This nut pulls an end fitting onto a 6.35 mm tube by pushing on two ferrules; 10,000 are needed a year. Measured back from the tube's end, the fitting's 7/16-20 UNF male thread starts at 7.5 mm and ends 0.4 mm beyond the tube's end, with a hexagon from 3 mm beyond it, while the rear ferrule's flat flange, 9 mm across, ends at 12.2 mm, a label starts at 16 mm, and a soft cap's lip of 15.6 mm bore reaches back to 1.6 mm and must cover the nut's edge. It carries 4.7 kN along the axis at proof, must turn with an ordinary spanner within 20 mm across, leave half a turn for retightening, and let the tube's end stand out for wiping once the fitting is off.

The nut is turned from 9/16 in hexagon bar in 316, with the corners trimmed to 16 mm. It runs from 1 to 15 mm behind the tube's end: the front leaves the tube 1 mm proud for wiping and sits 0.6 mm inside the cap's lip, and the rear clears the label by 1 mm.

The thread is cut 9.2 mm deep. The fitting enters 6.5 mm, so 2.7 mm remains for the tap's lead and for retightening. The 9.9 mm core bore runs 2 mm deeper than the thread and houses the ferrule's flange.

The shoulder behind it is 2.8 mm thick. At 4.7 kN its shear is 4700/(π x 9.9 x 2.8) = 54 MPa. Its 6.5 mm hole clears the tube by 0.075 mm a side. The rear ends in a round collar, 12.6 mm across, with a 1 mm radius. The thread is silvered, because stainless on stainless galls.

The model, in FreeCAD:

```python
"""Nut."""

import math

import FreeCAD as App
import Part
from FreeCAD import Vector

HEX_CHAMFER = math.tan(math.radians(30))
THREAD_D = 11.11
BACK_REAR = -12.2
NUT_AF, NUT_CORNERS, NUT_REAR, NUT_HOLE = 14.29, 16, -15, 6.5
COLLAR_D, COLLAR_L, COLLAR_R = 12.6, 1.6, 1
NUT_FRONT, NUT_CORE_D, NUT_THREAD_L = -1, 9.9, 9.2  # 7/16-20 UNF thread


def half_section(*points):
    """A half section about Z, from (diameter, z) corners."""
    corners = [Vector(d / 2, 0, z) for d, z in points]
    return Part.Face(Part.makePolygon(corners + corners[:1]))


def hole(diameter, depth):
    """A hole's cylinder, down from the front of the nut."""
    return Part.makeCylinder(diameter / 2, depth, Vector(0, 0, NUT_FRONT), Vector(0, 0, -1))


shoulder = NUT_REAR + COLLAR_L
nut = half_section(
    (0, NUT_REAR), (COLLAR_D, NUT_REAR), (COLLAR_D, shoulder),
    (NUT_CORNERS, shoulder + (NUT_CORNERS - COLLAR_D) / 2 * HEX_CHAMFER),
    (NUT_CORNERS, NUT_FRONT - (NUT_CORNERS - NUT_AF) / 2 * HEX_CHAMFER),
    (NUT_AF, NUT_FRONT), (0, NUT_FRONT)).revolve(Vector(0, 0, 0), Vector(0, 0, 1), 360)
rear_edges = [e for e in nut.Edges
              if isinstance(e.Curve, Part.Circle) and abs(e.CenterOfMass.z - NUT_REAR) < 1e-6]
nut = nut.makeFillet(COLLAR_R, rear_edges)

corner_r = NUT_AF / 2 / math.cos(math.radians(30))
corners = [Vector(corner_r * math.cos(math.radians(a)), corner_r * math.sin(math.radians(a)), NUT_REAR)
           for a in range(0, 360, 60)]
hexagon = Part.Face(Part.makePolygon(corners + corners[:1]))
nut = nut.common(hexagon.extrude(Vector(0, 0, -2 * NUT_REAR)))

nut = nut.cut(hole(THREAD_D, NUT_THREAD_L))
nut = nut.cut(hole(NUT_CORE_D, NUT_FRONT - BACK_REAR))
nut = nut.cut(hole(NUT_HOLE, NUT_FRONT - NUT_REAR + 1))

result = nut
Part.show(result)
```
